- Carries a stepladder's hinge pivot to the front rail, which ends short of the pivot.
- It lies flat between the rail's outer side and the 3.5 mm polypropylene skirt of the top cap.
- Datum: the front rivet; x runs backward, y up along the rail. Three 5 mm rivets clamp skirt, plate and rail at 0/0, 47/14.4 and 45/-21.8 mm. The pivot, with an 8 mm shoulder that turns in the plate, is at 100.1/17 mm.
- Room: 16 mm round each of the four centres.
- 410 N in the plane of the plate at the pivot, with 1.5 times that to be survived; occasional turning.
- 200,000 a year, the same part on both sides. Damp air reaches it.

The pivot hangs more than 50 mm behind the nearest rivet, and the plastic skirt would creep under a steady load. A flat steel plate solves both. Galvanised DX51D, 1.52 mm thick, comes protected and needs only one stroke of a compound die.

The outline runs 12 mm outside the four centres, inside the 16 mm allowed, and leaves 7.9 mm of metal round the pivot hole. That hole is 8.2 mm, a running fit on the shoulder; the rivet holes are 5.2 mm.

Bearing pressure at the pivot is 410/(8 x 1.52) = 34 MPa, or 51 at 1.5 times load. At the two rear rivets the plate is about 60 mm high, and the pivot's lever of 55 mm gives 410 x 55 = 22,600 N·mm. With the holes taken out that is about 30 MPa.

Being flat and without a handed feature, it turns over to serve the other side.

CAD program (CadQuery, mm):

```python
"""Backing plate. It lies between the cap's skirt and the front rail, and carries the hinge pivot in steel to the three cap rivets."""

from math import cos, radians, sin, tan
import cadquery as cq

HEIGHT = 1744
SPREAD = 1046
FRONT_LEAN, REAR_LEAN, FLARE = 17, 12.8, 3.6
CAP_RIVETS = (16, 21), (63, 21), (61, 55)  # depth in the rail, drop from the top
PIVOT_DROP = 34
PIVOT_DEPTH = 13
BACKING_T = 1.52
BACKING_EDGE = 12
RIVET_HOLE = 5.2
HINGE_EYE = 8.2
FRONT = cq.Location((0, -SPREAD / 2, 0)) * cq.Location((0, 0, 0), (1, 0, 0), -FRONT_LEAN)
REAR = (
    cq.Location((0, SPREAD / 2, 0))
    * cq.Location((0, 0, 0), (0, 0, 1), 180)
    * cq.Location((0, 0, 0), (1, 0, 0), -REAR_LEAN)
)
TAPER = tan(radians(FLARE))


def seen_from(place, point):
    return (place.inverse * cq.Location(point)).toTuple()[0]


def up_slope(height, depth, lean):
    return (height + depth * sin(radians(lean))) / cos(radians(lean))


def on_web(depth, slope, standoff=0):
    """A point of a rail's web, in the rail's own coordinates; with standoff, the foot of a point so far outside it."""
    return cq.Vector(0, depth, slope / cos(radians(FLARE)) - standoff * TAPER)


def pin_foot(section, point, standoff):
    """Where a pin stands on a web, square to it, whose bearing lies on the line across through a point."""
    _, depth, slope = seen_from(section, point)
    return on_web(depth, slope, standoff)


CAP_POINTS = [on_web(depth, up_slope(HEIGHT - drop, depth, FRONT_LEAN)) for depth, drop in CAP_RIVETS]
PIVOT_SLOPE = up_slope(HEIGHT - PIVOT_DROP, PIVOT_DEPTH, REAR_LEAN)
PIVOT = (REAR * cq.Location((0, PIVOT_DEPTH, PIVOT_SLOPE))).toTuple()[0]
BACKING_HOLES = [(point, RIVET_HOLE) for point in CAP_POINTS]
BACKING_HOLES.insert(2, (pin_foot(FRONT, PIVOT, BACKING_T / 2), HINGE_EYE))  # in their order round the plate


def flat_holes(holes):
    """A plate's holes in its own plane, the first of them at the origin."""
    return [((point - holes[0][0]).toTuple()[1:], d) for point, d in holes]


holes = flat_holes(BACKING_HOLES)
points = [point for point, _ in holes]

outline = cq.Workplane("XY").polyline(points[::-1]).close().offset2D(BACKING_EDGE)
for point, d in holes:
    outline = outline.moveTo(*point).circle(d / 2)

result = outline.extrude(BACKING_T)
```
